We have a hinged window over a bank of timers, and its free edge needs something for the panel's quarter-turn fastener to hold.

Work from the panel's face and from the window frame's outer side face, which is flat steel, square to the panel, and spans 1.9 to 36.9 mm ahead of it. The fastener's axis is 17 mm outside that side face, at the frame's mid-height. Its collar is 15 mm in diameter and stands 2 mm off the panel. Above it, a 5.2 mm stem carries a wing 4 mm thick, reaching 9.5 mm to one side, with its underside 4.2 mm off the panel. Unlocked, the wing lies parallel to the frame's side; locked, it points away from the frame.

An instrument begins 52 mm outside the frame. Only hand forces act, indoors. One per machine, 30 a year.

The wing has to pass through the catch when unlocked and hold it when turned. That calls for a slotted tab parallel to the panel, with a leg to fix it to the frame: a simple angle, laser-cut from 1.9 mm DC01 and bent once. Hand forces ask for no more, and mild steel welds to the frame and takes the same paint.

The tab sits 2.2 mm off the panel, just clear of the 2 mm collar. Its front face is then at 4.1 mm, which leaves the wing 0.1 mm of play.

The slot is 6 × 21 mm, centred 17 mm from the frame. It clears the 5.2 mm stem and the wing's 9.5 mm reach. Turned across it, the wing overlaps the sheet by 6.5 mm. The tab is 30 mm long and 28 mm wide, so metal surrounds the slot, and its outer corners are rounded to 8 mm for passing hands. The 26 mm leg lies within the frame's side face.

The part in CadQuery (millimetres):

```python
"""Timer catch.

x = 0 is the frame's side face, and x points away from the frame. y = 0 is the
tab's rear face, 2.2 mm off the panel, and y points toward the panel. z = 0 is
the frame's mid-height.
"""

import cadquery as cq

GA14 = 1.9
CATCH_L = 30
CATCH_W = 28
CATCH_SLOT = 17
CATCH_REACH = 9.5

# Sheet bent to an L, with an inner radius of one thickness
catch = (
    cq.Workplane("XY")
    .moveTo(CATCH_L, 0)
    .lineTo(2 * GA14, 0)
    .tangentArcPoint((0, -2 * GA14), relative=False)
    .lineTo(0, -26)
    .lineTo(GA14, -26)
    .lineTo(GA14, -2 * GA14)
    .tangentArcPoint((2 * GA14, -GA14), relative=False)
    .lineTo(CATCH_L, -GA14)
    .close()
    .extrude(CATCH_W / 2, both=True)
    .edges("|Y and >X")
    .fillet(8)
)

slot = (
    cq.Workplane("XZ")
    .center(CATCH_SLOT, 0)
    .rect(6, 2 * (CATCH_REACH + 1))
    .extrude(GA14)
    .edges("|Y")
    .fillet(1.5)
)

result = catch.cut(slot)
```
